Inside a robot's screen housing one piece must carry the tablet, eight light boards and the housing's front. Datum: centre of the front face; x across, y up, depths behind it.

- Support: four 15 mm spacers on a 100 square, ends 19 deep, with M5 threads behind them.
- Tablet: 280.6 x 214.9, back 11 deep. A clamping bar at each edge has two M3 screws, 90 apart, 10 outside the edge; for small tablets all bars move in 17.5.
- Light boards, 138 x 24: centres at (±83, ±142.5) lying and (±168.5, ±83) upright; M3 at ±36 from each centre, sockets behind the middle.
- Housing: 404 x 342 outside at its open rear, 36 deep, walls 3 mm with 3 degrees of draft; M3 screws through top and bottom at x 0 and ±112, 26 deep. A back panel closes it, its face 31 deep.

A guest may press a tablet corner with 50 N. Leads come from behind. 150 a year.

Everything faces forward at nearly the same depth, so one flat sheet can hold it all: 386 x 320 mm of 2 mm aluminium, its face 17 mm deep. Six tabs, 24 mm wide, bend back along the housing's drafted walls and take its edge screws. They are drilled after bending, because their angle decides where the holes fall.

A press of 50 N on a tablet corner acts 107 mm from the nearest spacer. With 200 mm of the sheet's width working, that is 40 MPa, and the sheet gives about 2 mm.

M3 threads soon strip in 2 mm aluminium, so all bar, board and edge holes are sized for clinch nuts. With the edge screws 26 mm deep, the holes' centres would lie only 4.3 mm from the tabs' ends, where an M3 clinch nut needs about 4.8 mm, or the edge bulges; and the back panel leaves no room for longer tabs. So the plate's edge holes lie 25 mm deep, which leaves 5.3 mm, and the housing's designer is asked to move its six holes forward by the same 1 mm. That must be settled before the plate is made, or the screws miss their nuts. There are two rows for the bars, 17.5 mm apart, one for large and one for small tablets. Windows of 56 x 12 behind each board let its sockets through, so the lights' wiring runs hidden behind the plate. A 44 mm hole in the middle gives the leads room to bend where they come in, and an 18 mm one at the side passes the tablet's.

CAD program (CadQuery, mm):

```python
"""Holder plate."""

import math
import cadquery as cq

DRAFT = 3
CLEAR = {3: 3.4, 4: 4.5, 5: 5.5, 6: 6.6, 8: 9}  # clearance holes
CLINCH = {3: (4.2, 6.3, 1.5), 4: (5.4, 7.9, 2), 5: (6.4, 8.7, 2), 6: (8.7, 11, 4)}  # hole, body, height
SHEET_T = 2
CABLE_HOLE_D = 22
SCREEN_H = 342
SCREEN_DEPTH = 36
SCREEN_WALL = 3
LIGHT_W = 27
LONG_LIGHT, SHORT_LIGHT = (139, 156), (129, 182)  # length of the outer edge, its distance from the middle
EDGE_SCREW_X, EDGE_SCREW_Z = (-112, 0, 112), -25  # leaves the clinch nuts 5.3 to the tabs' ends; the housing's holes must match
TABLET = (280.6, 214.9, 6.4)
HOLDER_Z = -17
HOLDER_W = 386
HOLDER_H = 320
HOLDER_TAB_W = 24
BACK_Z = -31
BAR_SCREW = (45, 10)
BAR_STEP = 17.5  # a second row of nuts takes the bars in for 10.9 and 11 inch tablets
HOLDER_WAY, HOLDER_WAY_D = (-168, 0), 18  # for the tablet's lead
LAMP_HOLE = 36
LAMP_MIDDLE = 83
LAMP_WINDOW = (56, 12, 3)
VESA = 100
LEFT = (1, 0, 0)
CORNERS = [(x, y) for x in (1, -1) for y in (1, -1)]


def place(x, y, turn=0):
    return cq.Location((x, y, 0), (0, 0, 1), turn)


def spot(location, x, y):
    """A point given in a location's own frame."""
    return (location * place(x, y)).toTuple()[0][:2]


def holes(plane, points, d, depth):
    """Pins for cutting holes, from a plane against its normal."""
    return cq.Workplane(plane).pushPoints(points).circle(d / 2).extrude(-depth)


LAMPS = [
    *(place(x * LAMP_MIDDLE, y * (LONG_LIGHT[1] - LIGHT_W / 2)) for x, y in CORNERS),
    *(place(x * (SHORT_LIGHT[1] - LIGHT_W / 2), y * LAMP_MIDDLE, 90) for x, y in CORNERS),
]
LAMP_HOLES = [spot(lamp, x, 0) for lamp in LAMPS for x in (-LAMP_HOLE, LAMP_HOLE)]
BARS = [place(0, 0, 90 * k) * place(0, TABLET[1 - k % 2] / 2) for k in range(4)]
BAR_HOLES, INNER_BAR_HOLES = (
    [spot(bar, x * BAR_SCREW[0], BAR_SCREW[1] - step) for bar in BARS for x in (-1, 1)]
    for step in (0, BAR_STEP)
)


def screen_side(z, inset=0):
    """Half the height of the screen housing's drafted wall, at a depth."""
    return SCREEN_H / 2 - (z + SCREEN_DEPTH) * math.tan(math.radians(DRAFT)) - inset / math.cos(math.radians(DRAFT))


def edge_plane(way):
    """The top (1) or bottom (-1) wall of the screen housing, at its row of screws."""
    outward = (0, way * math.cos(math.radians(DRAFT)), math.sin(math.radians(DRAFT)))
    return cq.Plane(origin=(0, way * screen_side(EDGE_SCREW_Z), EDGE_SCREW_Z), xDir=LEFT, normal=outward)


def folded(x):
    """A bent strip across the plate with a tab at both ends, inner radius t."""
    dy, dz = t / 2 * math.cos(math.radians(DRAFT)), t / 2 * math.sin(math.radians(DRAFT))
    half = [
        (screen_side(HOLDER_Z, SCREEN_WALL), HOLDER_Z),
        (end + dy, tip + dz),
        (end - dy, tip - dz),
        (screen_side(HOLDER_Z - t, SCREEN_WALL + t), HOLDER_Z - t),
    ]
    return (
        cq.Workplane("YZ", origin=(x, 0, 0))
        .polyline(half + [(-y, z) for y, z in reversed(half)])
        .close()
        .extrude(HOLDER_TAB_W / 2, both=True)
        .edges("|X").edges(">>Z[-2]").fillet(t)
        .edges("|X").edges(">Z").fillet(2 * t)
    )


t, tip = SHEET_T, BACK_Z + 0.5
end = screen_side(tip, SCREEN_WALL + t / 2)
front = cq.Plane(origin=(0, 0, HOLDER_Z), xDir=(1, 0, 0), normal=(0, 0, 1))

holder = cq.Workplane(front).rect(HOLDER_W, HOLDER_H).extrude(-t).edges("|Z").fillet(20)
for x in EDGE_SCREW_X:
    holder = holder.union(folded(x))

windows = (
    cq.Workplane(front)
    .pushPoints(LAMPS)
    .rect(*LAMP_WINDOW[:2])
    .extrude(-t)
    .edges("|Z")
    .fillet(LAMP_WINDOW[2])
)
holder = (
    holder
    .cut(cq.Workplane(front).rarray(VESA, VESA, 2, 2).circle(CLEAR[5] / 2).extrude(-t))
    .cut(holes(front, [(0, 0)], 2 * CABLE_HOLE_D, t))
    .cut(holes(front, [HOLDER_WAY], HOLDER_WAY_D, t))
    .cut(windows)
    .cut(holes(front, BAR_HOLES + INNER_BAR_HOLES + LAMP_HOLES, CLINCH[3][0], t))
)
for way in (1, -1):
    holder = holder.cut(holes(edge_plane(way), [(x, 0) for x in EDGE_SCREW_X], CLINCH[3][0], SCREEN_WALL + t + 1))

result = holder
```
